Children watch three upright markers in a drawing robot, and open this lid to change them. Millimetres from the paper under the markers' common axis; y forward, z up.
- Markers reach z 138 within radius 18. The lid shuts on a deck at z 98.5, round a platform of radius 34.5 that rises to z 104.
- In front stands a head with a flat face at y 24.4. It has a recess 15 wide, 2.6 high and 1.7 deep, centred at z 150, to hold the lid shut.
- Hinge axis along x at y −42, z 90.2, with saddles for 4 mm pins at x ±9.1. A fixed cap over them fills x ±10.35 and reaches 8.1 from the axis, in a deck recess 31 wide.
- Open at 128°, it rests on a conical bevel that starts at radius 46.4, z 84.5 and falls outward at 38°.
- 30 N on the free edge when open.
- 40,000 a year.

It must be clear and survive being leaned on, so it is moulded in polycarbonate, 1.3 mm thick. A 32 mm radius round the top leaves little flat roof. The front is cut off just short of the head, which leaves an arch. A catch on its edge reaches 1.3 mm into the head's recess, and the arch flexes to release it.

The free edge is 94 mm from the hinge, so 30 N makes 2.8 N m there, and still 2.6 where the arms join the rim. That joint is one weak place, and the stubs are the other. Each arm is 4.8 mm wide and runs on into two pointed ribs up the outside, to z 126 and 122. Between the arms the wall swells outward at the rim, by 0.6 mm in the middle and more beside the arms.

The 4 mm stubs point inward and are only 2 mm long. The backs of the arms are cut to lie flat on the bevel, so the load doesn't rest on an edge. The arms draft both ways from the stubs' axis, where the mould parts.

Longer stubs would be too weak for the 30 N. The bevel meets the arms only about 6.3 mm from the hinge axis, so 2.8 N m presses each arm on it with 220 N and each stub against the cap with about 210 N. On a stub 3.5 mm long that would act some 2 mm from the arm and bend it to 67 MPa; polycarbonate yields at about 62. On 2 mm it acts some 1.3 mm from the arm and makes 43 MPa, and the stub still reaches 0.6 mm past the middle of its saddle. The corner at the arm stays sharp, as the cap leaves only 0.15 mm beside it. That raises the stress locally, so the first mouldings are to be tried with the 30 N.

CAD program (FreeCAD, mm):

```python
"""Dome."""

import math
import FreeCAD as App
import Part
from FreeCAD import Vector

DRAFT, RIB_DRAFT = 1, 0.6
FAR = 150  # a cut of this size goes through everything
DECK_TOP = 98.5
RECESS_FLOOR = 84.5
STOP_R = 46.4  # here the recess's floor ends in a bevel, on which the open dome's arms rest
SLOT_BACK = -36.3  # the recess is deeper behind the arms
DOME_R, DOME_Z, DOME_TOP, DOME_EDGE, DOME_CUT = 39.2, DECK_TOP, 162, 32, 24.1
HINGE_Y, HINGE_Z, STUB_D, STUB_L = -42, 90.2, 4, 2  # longer stubs would yield when the open dome is leaned on
ARM_X, ARM_R, ARM_TOP, ARM_BACK_R, ARM_EDGE = (10.5, 15.3), 3.2, 108, 7, 1
ARM_RIBS = [(10.7, 12.5, 126), (13.4, 15.1, 121.6)]  # inner and outer x, and the z of the point
ARM_RIB_PROUD, ARM_RIB_POINT = (6.2, 0.8), 3.8  # at the rim and at the highest point; the point's length
DOME_WALL, DOME_OPEN, ARM_LEAN = 1.3, 128, 14
DOME_BEAD, BEAD_R, BEAD_LEAN = 0.6, 80, 4  # between the arms the wall swells toward the rim, most beside them
CATCH_W, CATCH_Z, CATCH_BITE = 17, 149.5, 1.3
HEAD_FLAT = 24.4  # y of the flat that the dome shuts against


def slope(angle):
    return math.tan(math.radians(angle))


def polar(r, angle, centre=(0, 0)):
    return centre[0] + r * math.cos(math.radians(angle)), centre[1] + r * math.sin(math.radians(angle))


def corner_arc(before, corner, after, r):
    """The arc that rounds a corner of an outline."""
    u = (before - corner).normalize()
    v = (after - corner).normalize()
    half = u.getAngle(v) / 2
    middle = (u + v).normalize()
    length = r / math.tan(half)
    return Part.Arc(corner + u * length, corner + middle * (r / math.sin(half) - r), corner + v * length)


def trim(shape, point, normal):
    """Cuts off what lies beyond a plane."""
    box = Part.makeBox(4 * FAR, 4 * FAR, 2 * FAR, Vector(-2 * FAR, -2 * FAR, 0))
    box.Placement = App.Placement(point, App.Rotation(Vector(0, 0, 1), normal)) * box.Placement
    return shape.cut(box)


def dome_form(inset=0):
    r, top = DOME_R - inset, DOME_TOP - inset
    height = top - DOME_Z
    form = Part.makeCone(r, r - height * slope(RIB_DRAFT), height, Vector(0, 0, DOME_Z))
    form = form.makeFillet(DOME_EDGE - inset, [e for e in form.Edges if e.CenterOfMass.z > top - 0.01])
    return form.rotated(Vector(0, 0, 0), Vector(0, 0, 1), 90)


def hinge_arm():
    """The right arm: a knuckle round the stub, and a back that curves over into the dome."""
    hinge, (inner, outer) = (HINGE_Y, HINGE_Z), ARM_X
    x = inner - 0.05
    first, last = 180 - DRAFT, 360 - ARM_LEAN
    start, middle, end = [Vector(x, *polar(ARM_R, angle, hinge)) for angle in (first, (first + last) / 2, last)]
    front = Vector(x, end.y + (DOME_Z - end.z) * slope(ARM_LEAN), DOME_Z)
    back = Vector(x, start.y + (ARM_TOP - start.z) * slope(DRAFT), ARM_TOP)
    low, high = Vector(x, 5 - DOME_R, DOME_Z), Vector(x, 5 - DOME_R, ARM_TOP)
    bend = corner_arc(high, back, start, ARM_BACK_R)
    side = Part.Wire(
        [Part.Arc(start, middle, end).toShape()]
        + Part.makePolygon([end, front, low, high, bend.StartPoint]).Edges
        + [bend.toShape(), Part.makeLine(bend.EndPoint, start)]
    )
    arm = Part.Face(side).extrude(Vector(outer - inner + 0.1, 0, 0))
    rims = [e for e in arm.Edges if e.BoundBox.XLength < 0.01]
    arm = arm.makeFillet(ARM_EDGE, [e for e in rims if e.CenterOfMass.y < SLOT_BACK])
    for half in (1, -1):  # draft each way from the stub's axis
        for x, way in ((inner, -1), (outer, 1)):
            arm = trim(arm, Vector(x, 0, HINGE_Z), Vector(way, 0, half * slope(RIB_DRAFT)))
    # the back is dressed to lie flat on the recess's bevel
    bearing = math.degrees(math.asin((inner + outer) / 2 / STOP_R)) - 90
    point = Vector(*polar(STOP_R, bearing), RECESS_FLOOR)
    normal = Vector(*polar(-slope(DOME_OPEN - 90), bearing), -1)
    axis = Vector(0, *hinge)
    shut = App.Rotation(Vector(1, 0, 0), -DOME_OPEN)
    arm = trim(arm, axis + shut.multVec(point - axis), shut.multVec(normal))
    stub = Part.makeCylinder(STUB_D / 2, STUB_L + 1, Vector(inner - STUB_L, *hinge), Vector(1, 0, 0))
    return arm.fuse(stub).removeSplitter()


def arm_ribs():
    """Two pointed ribs, with a groove between them, run from the right arm up the dome."""
    top = ARM_RIBS[0][2]
    y = -DOME_R / 2
    ribs = []
    for inner, outer, point in ARM_RIBS:
        less = (point - DOME_Z) * slope(RIB_DRAFT)
        a, b = Vector(inner, y, DOME_Z), Vector(outer, y, DOME_Z)
        c, d = Vector(outer - less, y, point - ARM_RIB_POINT), Vector(inner + less, y, point)
        shoulder, tip = corner_arc(b, c, d, 0.3), corner_arc(c, d, a, 0.3)
        outline = Part.Wire([
            Part.makeLine(a, b),
            Part.makeLine(b, shoulder.StartPoint),
            shoulder.toShape(),
            Part.makeLine(shoulder.EndPoint, tip.StartPoint),
            tip.toShape(),
            Part.makeLine(tip.EndPoint, a),
        ])
        ribs.append(Part.Face(outline).extrude(Vector(0, -DOME_R, 0)))
    envelope = Part.makeCone(DOME_R + ARM_RIB_PROUD[0], DOME_R + ARM_RIB_PROUD[1], top - DOME_Z, Vector(0, 0, DOME_Z))
    return [rib.common(envelope) for rib in ribs]


def make_dome():
    arm = hinge_arm().multiFuse(arm_ribs()).removeSplitter()
    height = ARM_RIBS[0][2] - DOME_Z
    bead = Part.makeCone(BEAD_R, BEAD_R - height * slope(BEAD_LEAN), height, Vector(0, BEAD_R - DOME_R - DOME_BEAD, DOME_Z))
    width = 2 * ARM_X[0] + 2
    bead = bead.common(Part.makeBox(width, DOME_R, DOME_TOP - DOME_Z, Vector(-width / 2, -1.5 * DOME_R, DOME_Z)))
    dome = dome_form().multiFuse([arm, arm.mirror(Vector(0, 0, 0), Vector(1, 0, 0)), bead]).removeSplitter()
    dome = dome.cut(dome_form(DOME_WALL))
    # the catch hangs from the edge of the arch
    ends = []
    for z, grow in ((DOME_TOP, (DOME_TOP - CATCH_Z) * slope(RIB_DRAFT)), (CATCH_Z, 0)):
        x, y = CATCH_W / 2 + grow, 3.8 / 2 + grow
        corners = [(-x, -y), (x, -y), (x, y), (-x, y), (-x, -y)]
        ends.append(Part.makePolygon([Vector(px, DOME_CUT + py, z) for px, py in corners]))
    catch = Part.makeLoft(ends, True, True).common(dome_form(DOME_WALL / 2))
    dome = dome.fuse(catch).removeSplitter()
    dome = trim(dome, Vector(0, DOME_CUT, DOME_Z), Vector(0, 1, slope(RIB_DRAFT)))
    reach = HEAD_FLAT + CATCH_BITE
    points = [(DOME_CUT - 1, CATCH_Z), (DOME_CUT - 0.4, CATCH_Z), (reach, CATCH_Z + 1), (reach, CATCH_Z + 1.6), (DOME_CUT - 1, CATCH_Z + 1.6)]
    outline = Part.makePolygon([Vector(-CATCH_W / 2 + 2, y, z) for y, z in points + points[:1]])
    hook = Part.Face(outline).extrude(Vector(CATCH_W - 4, 0, 0))
    return dome.fuse(hook).removeSplitter()


result = make_dome()
Part.show(result)
```
